Two copies of this door close a folding stove; opened, each is leg and pot support. Datum: door's axis, mid-width, upright; x outward, z up; mm.

- Pivots: two 3.9 journals, heads from y ±37.75. Tray walls: y ±36.8.
- Click when upright, at 60° from shut, and shut. Tray bumps: 0.45 high, 3.1 across the top, 25° cones, at x 10 and x −27, z 0.
- Tray stops: end edges at x 13.5, z −3.5 to −4 (upright); underside z −4 (shut) from x 7, beyond y ±30.5 from x 12.
- The second copy is turned 180° about x −33.5. Shut, both form one lid, inner face at least 12 above the axis.
- Upright: carry 10 N from a 120-wide pot, and 20 N outward, at least 35 above the axis. Hold the tray's lowest point, z −6.2, 8 off the ground.
- 300 °C, outdoors; 400,000 a year, cheap.

A straight upper edge could reach only 33.5 mm above the axis before the shut doors collided, and the pot needs 35. So the edge has two teeth, 39.5 mm above the axis, and two notches. They are offset so that the turned copy meshes, with 0.6 mm clearance.

The sheet is 0.5 mm galvanised DX51D: cheap, and strong enough at 300 °C. Two flanges run 0.2 mm outside the tray walls, with 4.0 mm holes for the journals. Three dimples on a 10 mm radius give the three clicks, and a fourth at 27 mm helps to hold the door shut.

The foot lies 15.5 mm below the axis, which leaves 9.3 mm under the tray. It ends in an upturned hook that closes against the tray's underside. A progressive die makes the rest; a multi-slide wraps foot and hook round a mandrel, because the hook faces the panel. The outward pull may dent the panel at its stops.

The model, in FreeCAD:

```python
"""Door. Upright. Origin: on the ground, under the middle of the panel's outer face."""

import FreeCAD as App
import Part
from FreeCAD import Vector
from math import cos, radians, sin, tan

LENGTH, WIDTH, HEIGHT = 95, 75, 55  # over the panels, the flanges and the teeth
T = 0.5  # sheet thickness
BEND_R = T  # inside radius of the door's bends
BEND = BEND_R + T
BLEND = T / 2  # at the top and the root of each emboss
PIVOT_X, PIVOT_Z = 33.5, 15.5
PIVOT_IN = LENGTH / 2 - PIVOT_X  # from the panel's outer face
DOOR_HOLE = 4
SLANT, UPRIGHT = 60, 90  # a door's angle from shut, for a cup and for a pot
INDEX_R, LATCH_R = 10, 27  # from the pivot
DIMPLE = dict(d=3, h=0.5)
DIMPLES = [(PIVOT_IN - INDEX_R * sin(radians(a)), PIVOT_Z - INDEX_R * cos(radians(a))) for a in (0, SLANT, UPRIGHT)]
DIMPLES += [(PIVOT_IN, PIVOT_Z + LATCH_R)]
FLOOR_Z = 10.8  # underside of the tray's floor, above the ground
HOLE_Z = PIVOT_Z - FLOOR_Z  # pivot holes and bumps in the tray's walls, above that underside
STEP_H = 0.7
EDGE_R = 0.4  # corners of the teeth and notches, and of the hook's steps
MESH_GAP = 0.6  # between the two shut doors
SHOULDER = PIVOT_Z + PIVOT_X - MESH_GAP / 2
NOTCH_Z = 2 * SHOULDER - HEIGHT
INNER, MIDDLE, OUTER = 12.4, 23, 33.4  # the flanks of teeth and notches, from the centre line
STEEP, TAPER = 0.4, 1.7  # half the run of the short and the long flanks
FLANGE_W, FLANGE_Z, FLANGE_R = 18.5, 0.3, 2.5
BEAD, BEAD_Y, BEAD_Z = dict(l=13, w=2.4, h=0.7), (-28.5, 17.5), 47
RIB, RIB_AT = dict(l=8.5, w=2.2, h=0.6), (6, 37)
PANEL_W = WIDTH - 2 * BEND  # flat between the flanges' bends; the foot is as long
FOOT_W = PIVOT_IN + HOLE_Z - STEP_H + T
HEM_H, HEM_R = 3.2, 1  # low ends of the hook, which shut under the tray's corners
HOOK_L = 61
HOOK_H, HOOK_R = 7.5, 3

XZ = App.Rotation(Vector(1, 0, 0), 90)  # stands a face up, with its x along x
YZ = App.Rotation(Vector(1, 1, 1), 120)  # stands a face up, with its x along y


def top_edge():
    """Corners (y, z, radius) of the door's two teeth and notches; turned round, the edge meshes with itself."""
    gap, corners = MESH_GAP / 2, []
    for rise, fall, back in ((-OUTER, -MIDDLE, -INNER), (INNER, MIDDLE, OUTER)):
        corners += [(rise - STEEP + gap, SHOULDER), (rise + STEEP + gap, HEIGHT), (fall - TAPER - gap, HEIGHT),
                    (fall + TAPER - gap, NOTCH_Z), (back - STEEP + gap, NOTCH_Z), (back + STEEP + gap, SHOULDER)]
    return [(y, z, EDGE_R) for y, z in corners]


def hook_edge():
    """Corners (y, z, radius) of the hook that stands on the door's foot."""
    half = [(HOOK_L / 2, HOOK_H, HOOK_R), (HOOK_L / 2, HEM_H, EDGE_R), (PANEL_W / 2, HEM_H, HEM_R)]
    return [(-y, z, r) for y, z, r in half[::-1]] + half


def outline(*corners):
    """A face through corners (u, v), or (u, v, radius) where they are rounded."""
    points = [Vector(corner[0], corner[1], 0) for corner in corners]
    bends = []  # the corner itself, or the start, middle and end of its arc
    for i, corner in enumerate(corners):
        point = points[i]
        if len(corner) == 2:
            bends.append((point,))
            continue
        radius = corner[2]
        back = (points[i - 1] - point).normalize()
        ahead = (points[(i + 1) % len(points)] - point).normalize()
        half = back.getAngle(ahead) / 2
        reach = radius / tan(half)
        middle = point + (back + ahead).normalize() * (radius / sin(half) - radius)
        bends.append((point + back * reach, middle, point + ahead * reach))
    edges = []
    for last, bend in zip(bends[-1:] + bends[:-1], bends):
        edges.append(Part.LineSegment(last[-1], bend[0]).toShape())
        if len(bend) == 3:
            edges.append(Part.Arc(*bend).toShape())
    return Part.Face(Part.Wire(edges))


def slot(length, width, z):
    """A face with round ends, along x."""
    r = width / 2
    a = length / 2 - r
    return Part.Face(Part.Wire([
        Part.LineSegment(Vector(-a, -r, z), Vector(a, -r, z)).toShape(),
        Part.Arc(Vector(a, -r, z), Vector(a + r, 0, z), Vector(a, r, z)).toShape(),
        Part.LineSegment(Vector(a, r, z), Vector(-a, r, z)).toShape(),
        Part.Arc(Vector(-a, r, z), Vector(-a - r, 0, z), Vector(-a, -r, z)).toShape(),
    ]))


def top_edges(shape):
    """Edges of the highest face."""
    return max(shape.Faces, key=lambda face: face.CenterOfMass.z).Edges


def spot(origin, normal):
    """A place on the sheet, with its x upright and its z out of the sheet."""
    up = Vector(0, 0, 1)
    return App.Placement(origin, App.Rotation(up, normal.cross(up), normal, "ZXY"))


def emboss(piece, places, h, d=None, l=None, w=None):
    """Raises a dimple or a bead at each place, and hollows it from behind."""
    run = h + T / 4  # of the 45 degree flank, which ends within the sheet
    length, width = (d or l) + 2 * run, (d or w) + 2 * run
    if d:
        form = Part.makeCylinder(length / 2, h + T / 2, Vector(0, 0, -T / 2))
    else:
        form = slot(length, width, -T / 2).extrude(Vector(0, 0, h + T / 2))
    form = form.makeChamfer(run, top_edges(form))
    form = form.makeFillet(BLEND, top_edges(form))
    for depth in (0, -T):
        for place in places:
            tool = form.copy()
            tool.Placement = place * App.Placement(Vector(0, 0, depth), App.Rotation())
            piece = piece.cut(tool) if depth else piece.fuse(tool)
        rims = []  # where the flanks meet the sheet
        for place in places:
            low = place.multVec(Vector(-length / 2, -width / 2, depth - 0.05))
            high = place.multVec(Vector(length / 2, width / 2, depth + 0.05))
            box = App.BoundBox(low, high)
            rims += [edge for edge in piece.Edges if box.isInside(edge.BoundBox)]
        piece = piece.makeFillet(BLEND, rims)
    return piece


# panel and flanges
panel = outline(
    (-FLANGE_W, -WIDTH / 2), (0, -WIDTH / 2, BEND), (0, WIDTH / 2, BEND), (-FLANGE_W, WIDTH / 2),
    (-FLANGE_W, WIDTH / 2 - T), (-T, WIDTH / 2 - T, BEND_R), (-T, T - WIDTH / 2, BEND_R), (-FLANGE_W, T - WIDTH / 2),
)
panel.Placement = App.Placement(Vector(0, 0, FLANGE_Z), App.Rotation())
door = panel.extrude(Vector(0, 0, HEIGHT - FLANGE_Z))

# teeth
teeth = outline(
    (-WIDTH / 2, 0), (WIDTH / 2, 0), (WIDTH / 2, SHOULDER), *top_edge()[::-1], (-WIDTH / 2, SHOULDER),
)
teeth.Placement = App.Placement(Vector(0, 0, 0), YZ)
door = door.common(teeth.extrude(Vector(-FLANGE_W, 0, 0)))
door = door.makeFillet(FLANGE_R, [edge for edge in door.Edges
                                  if edge.BoundBox.XMax < 0.01 - FLANGE_W and edge.BoundBox.ZLength < 0.01])
door = door.cut(Part.makeBox(2 * BEND, WIDTH, 2 * BEND, Vector(-BEND, -WIDTH / 2, -BEND)))  # corner reliefs

# foot
foot = outline(
    (0, BEND + T), (0, 0, BEND), (-FOOT_W, 0, BEND), (-FOOT_W, HEM_H - HEM_R),
    (T - FOOT_W, HEM_H - HEM_R), (T - FOOT_W, T, BEND_R), (-T, T, BEND_R), (-T, BEND + T),
)
foot.Placement = App.Placement(Vector(0, -PANEL_W / 2, 0), XZ)
door = door.fuse(foot.extrude(Vector(0, PANEL_W, 0)))

# hook
hook = outline((-PANEL_W / 2, BEND), (PANEL_W / 2, BEND), *hook_edge()[::-1])
hook.Placement = App.Placement(Vector(-FOOT_W, 0, 0), YZ)
door = door.fuse(hook.extrude(Vector(T, 0, 0))).removeSplitter()

door = emboss(door, [spot(Vector(0, y, BEAD_Z), Vector(1, 0, 0)) for y in BEAD_Y], **BEAD)
for spots, size in ((DIMPLES, DIMPLE), ([RIB_AT], RIB)):
    door = emboss(door, [spot(Vector(-x, s * WIDTH / 2, z), Vector(0, s, 0)) for x, z in spots for s in (-1, 1)],
                  **size)
door = door.cut(Part.makeCylinder(DOOR_HOLE / 2, 2 * WIDTH, Vector(-PIVOT_IN, -WIDTH, PIVOT_Z), Vector(0, 1, 0)))

result = door
Part.show(result)
```
